- Ends the closing stroke of a pneumatic toggle clamp, and guides the pin that frees it by hand.
- Datum: the release pin's axis, and the stop face at z = 0; the clevis comes from below.
- The clevis's steel horns strike the face 2.9 to 4.3 mm behind the pin's axis and 4.9 to 6.3 mm in front of it, 2.2 to 4 mm either side of the middle, with up to 430 N, once a cycle for a million cycles.
- Release pin: 4.92 mm stem. The top of its 7 mm clip rests at z = 0.85 and may rise by 0.3 at most.
- An O-ring, 5 x 1, keeps dust out above the guide.
- It lies in pockets of two aluminium shells, 14.6 long and 22.3 across, with corner radii of 1.6. The roof at z = 5.5 takes the force.
- Greased, no other care. 1,500 a year.

Repeated blows from hardened horns would dent the aluminium roof, so a separate block spreads them. It is milled from O1 flat bar and hardened to 54 HRC. The stop face and the pin's bore are ground afterwards, because these two set the closed position and the pin's guidance.

The block is 14.5 x 22 x 5.5 and reaches into both shells, so both roofs carry it. Chamfers of 1.6 along its long edges clear the corner radii of the pockets; with sharp edges it would ride on the radii and not lie flat. The price is that the front horns bear on only 0.7 mm of their 1.3 mm.

From below, a recess 8 wide and 1.15 deep takes the clip and limits how far the pin can rise. From above, a seat 6.6 wide and 1.3 deep squeezes the O-ring by 0.16 a side. Between them stay about 3 mm of 5 mm bore, with a lead-in at the top.

CAD program (CadQuery, mm):

```python
"""Closed stop. Ends the stroke just past the dead point, and guides the release pin."""

import cadquery as cq

LEAD_IN = 0.3
CRANK = 14
OVER_CENTRE = 0.4
LINK_R = 4.75
ROD_PIN_Z = CRANK + OVER_CENTRE
CLEVIS_TOP = 6
KEY_W = 22
STOP_L, STOP_H = 14.5, 5.5
STOP_Z = ROD_PIN_Z + CLEVIS_TOP
POCKET_R = 1.6
STOP_EDGE = POCKET_R  # the stop's chamfers clear its pocket's corners, so that it seats on the roof
RELEASE_D = 5
RELEASE_Z = ROD_PIN_Z + LINK_R
RELEASE_LIFT = 0.3
CLIP_Z = 1.5
CLIP_T = 0.6
CLIP_ROOM_D = 8
CLIP_ROOM_H = RELEASE_Z + CLIP_Z + CLIP_T + RELEASE_LIFT - STOP_Z
WIPER_ROOM_D = 6.6
WIPER_ROOM_H = 1.3

piece = (
    cq.Workplane("XY")
    .box(STOP_L, KEY_W, STOP_H, centered=(True, True, False))
    .edges("|Y")
    .chamfer(STOP_EDGE)
    .faces("<Z")
    .workplane()
    .hole(CLIP_ROOM_D, CLIP_ROOM_H)
    .faces(">Z")
    .workplane()
    .cboreHole(RELEASE_D, WIPER_ROOM_D, WIPER_ROOM_H)
    .edges(cq.selectors.RadiusNthSelector(0))
    .edges(">Z")
    .chamfer(LEAD_IN)
)

result = piece
```
